Wheel centre for a light indoor robot car, 10,000 a year.
- Shaft: plastic, 5.4 mm round with two flats 3.7 mm apart. Its tip lies 10 mm inboard of the wheel's mid-plane. The gearbox's collar is 18.6 mm inboard.
- Torque: 0.058 N m at stall and about 0.1 N m for a moment in a sudden reversal, in both directions. The wheel must grip without a screw, yet pull off by hand for service.
- Tyre: soft rubber, stretched on from the side. Its two beads have a free bore of 48.9 mm, are 1.7 mm wide, and their outer faces are 22.6 mm apart. Outside them the sidewalls' feet, 52.4 mm in bore, reach to 12.8 mm from the mid-plane.
- Screw heads on the gearbox side come within 14.3 mm of the mid-plane, up to 25 mm from the axis.
- Radial load: 1.5 N running, 16 N when someone presses evenly on the standing car.
- It is the visible face of a cheap product, so looks count.

Because the shaft ends 10 mm short of the mid-plane, the hub has to reach inboard. It runs to 18 mm, 0.6 mm short of the collar, and takes in 8 mm of the flats. Two crush ribs, each flattened by 0.1 mm, keep the press fit firm despite mould scatter.

ABS suits a press fit and a clean visible face, and the volume pays for a small mould. Two slides form the channel round the outside. In it the beads sit on 50 mm seats, stretched by 2%, behind lips 53.5 mm across and 1.4 mm thick. The rim is 25.6 mm wide, which clears the screw heads by 1.5 mm.

Five spokes, just over 3 mm thick with a rib of 1.2 to 1.4 mm behind each, join the hub to a barrel with a wall of 1.6 to 1.8 mm. The hub is cored out past the shaft to avoid a thick lump, and a raised cap in a shallow dish closes it at the front.

CAD program (build123d, mm):

```python
"""Rim."""

import math
from build123d import *

BASE = (Align.CENTER, Align.CENTER, Align.MIN)
WHEEL_X = 50.5
RIM_HALF = 12.8
LIP_R = 26.75
LIP_T = 1.4
MOUTH_R = 23.6
SEAT_R = 25
SEAT_W = 2.8
BARREL_R = 21.5
BARREL_WALL = 1.6
LEDGE_Z = 9.8
SPOKES = 5
SPOKE_T = 3
SPOKE_FACE_Z = 12.2
STAR_R = 11.6
SPOKE_TIP_W = 6.2
SPOKE_RIB = 1.2
DIMPLE_R = 14.6
DISH_R = 9.3
DISH_Z = 8.2
DISH_WALL = 1.7
CAP_R = 4.7
CAP_H = 2
STUD_R = 6.7
HUB_D = 9
HUB_CORE = 3.4
BORE_GRIP = 0.02  # on the diameter, in the hub
RIB_W, RIB_BITE = 0.4, 0.1  # crush ribs in that bore
BOX_T = 18.8
BOX_HALF = BOX_T / 2
BOX_X = 22.1
SHAFT_D, SHAFT_FLATS, SHAFT_OUT = 5.4, 3.7, 9  # TT output shaft
SHAFT_END = BOX_HALF + SHAFT_OUT
SOCKET_DEPTH = 8


def polar(r, degrees):
    return r * math.cos(math.radians(degrees)), r * math.sin(math.radians(degrees))


def profile(points):
    """A section in r and z, to be turned about z."""
    with BuildSketch(Plane.XZ) as section:
        Polygon(*points, align=None)
    return section.sketch


def flatted(d, flats, plane):
    """A circle with two flats, which face y."""
    with BuildSketch(plane) as outline:
        Circle(d / 2)
        Rectangle(d + 1, flats, mode=Mode.INTERSECT)
    return outline.sketch


def crush_ribs(shaft, count, z):
    """Ridges in a bore that a shaft of the given size flattens, so that the fit outlasts the mould's scatter."""
    tip, root = shaft / 2 - RIB_BITE, shaft / 2 + RIB_BITE
    with BuildSketch(Plane.XY.offset(z)) as ribs:
        with PolarLocations(0, count, 90):
            Polygon((tip, 0), (root, -RIB_W), (root, RIB_W), align=None)
    return ribs.sketch


HUB_END = SHAFT_END - SOCKET_DEPTH + BOX_X - WHEEL_X
SPOKE_BACK = [(STAR_R - 1, SPOKE_FACE_Z - SPOKE_T), (BARREL_R, LEDGE_Z - SPOKE_T)]

lip_z, seat_z, barrel = RIM_HALF - LIP_T, RIM_HALF - LIP_T - SEAT_W, BARREL_R + BARREL_WALL
outside = [(LIP_R, RIM_HALF), (LIP_R, lip_z), (SEAT_R, lip_z - 0.1), (SEAT_R, seat_z), (barrel + 0.2, seat_z - 0.6)]
mouth = [(BARREL_R + 0.25, LEDGE_Z), (MOUTH_R - 0.2, LEDGE_Z + 0.3), (MOUTH_R, RIM_HALF)]
with BuildPart() as star:
    with BuildSketch(Plane.XY.offset(LEDGE_Z - SPOKE_T - 0.5)) as outline:
        spread = math.degrees(math.asin(SPOKE_TIP_W / 2 / barrel))
        Polygon(*[p for k in range(SPOKES) for at in [180 + 360 * k / SPOKES] for p in (polar(barrel, at - spread), polar(barrel, at + spread), polar(STAR_R - 0.4, at + 180 / SPOKES))], align=None)
        fillet([v for v in outline.vertices() if math.hypot(v.X, v.Y) < STAR_R], 2.2)
    extrude(amount=2 * SPOKE_T, taper=3)
    revolve(profile([(0, SPOKE_FACE_Z), (STAR_R + 1, SPOKE_FACE_Z), (BARREL_R + 0.7, LEDGE_Z), (BARREL_R + 0.7, LEDGE_Z - SPOKE_T), *SPOKE_BACK[::-1], (0, SPOKE_BACK[0][1])]), Axis.Z, mode=Mode.INTERSECT)
with BuildPart() as rib:  # under each spoke
    with BuildSketch(Plane.XY.offset(LEDGE_Z - 0.5)):
        with Locations((-(BARREL_R + 4) / 2, 0)):
            Rectangle(BARREL_R - 2, SPOKE_RIB + 0.2)
    extrude(amount=-12, taper=0.6)
    revolve(profile([(2, LEDGE_Z - 0.5), (STAR_R + 1, LEDGE_Z - 0.5), (BARREL_R + 0.8, LEDGE_Z - 2), (BARREL_R + 0.8, 4.5), (2, -1)]), Axis.Z, mode=Mode.INTERSECT)
with BuildPart() as rim:
    with BuildSketch(Plane.XZ) as section:
        Polygon(*mouth, *outside, *[(r, -z) for r, z in (mouth + outside)[::-1]], SPOKE_BACK[1], align=None)
        fillet(section.vertices().group_by(Axis.Y)[-1] + section.vertices().group_by(Axis.Y)[0], 0.6)
    revolve(axis=Axis.Z)
    add(star.part)
    floor = DISH_Z - DISH_WALL
    revolve(profile([(0, HUB_END), (HUB_D / 2, HUB_END), (HUB_D / 2 + 0.4, floor), (DISH_R + 0.6, floor), (STAR_R - 1, SPOKE_BACK[0][1]), (STAR_R - 1.2, LEDGE_Z), (0, LEDGE_Z)]), Axis.Z)
    with PolarLocations(0, SPOKES):
        add(rib.part)
    cap = DISH_Z + CAP_H
    with BuildSketch(Plane.XZ) as dish:
        Polygon((0, cap), (CAP_R - 0.2, cap), (CAP_R, DISH_Z), (DISH_R - 0.8, DISH_Z), (DISH_R, SPOKE_FACE_Z), (DISH_R, RIM_HALF), (0, RIM_HALF), align=None)
        fillet([v for v in dish.vertices() if v.X > 1 and v.Y < cap + 0.1], 0.5)
    revolve(axis=Axis.Z, mode=Mode.SUBTRACT)
    with Locations((0, 0, DISH_Z)), PolarLocations(STUD_R, SPOKES, 180):
        Cone(0.75, 0.6, 1.2, align=BASE)
    with Locations((0, 0, SPOKE_FACE_Z - 1.1)), PolarLocations(DIMPLE_R, SPOKES, 180):
        Cone(0.8, 1.1, 1.2, align=BASE, mode=Mode.SUBTRACT)
    extrude(flatted(SHAFT_D - BORE_GRIP, SHAFT_FLATS - BORE_GRIP, Plane.XY.offset(HUB_END)), SOCKET_DEPTH, mode=Mode.SUBTRACT)  # TT shaft socket
    extrude(crush_ribs(SHAFT_FLATS, 2, HUB_END), SOCKET_DEPTH)
    with Locations((0, 0, HUB_END)):
        Cone(SHAFT_D / 2 + 0.4, SHAFT_FLATS / 2 - 0.2, 1, align=BASE, mode=Mode.SUBTRACT)
    with Locations((0, 0, HUB_END + SOCKET_DEPTH)):
        Cone(HUB_CORE / 2, HUB_CORE / 2 - 0.2, DISH_Z - HUB_END - SOCKET_DEPTH, align=BASE, mode=Mode.SUBTRACT)

result = rim.part
```
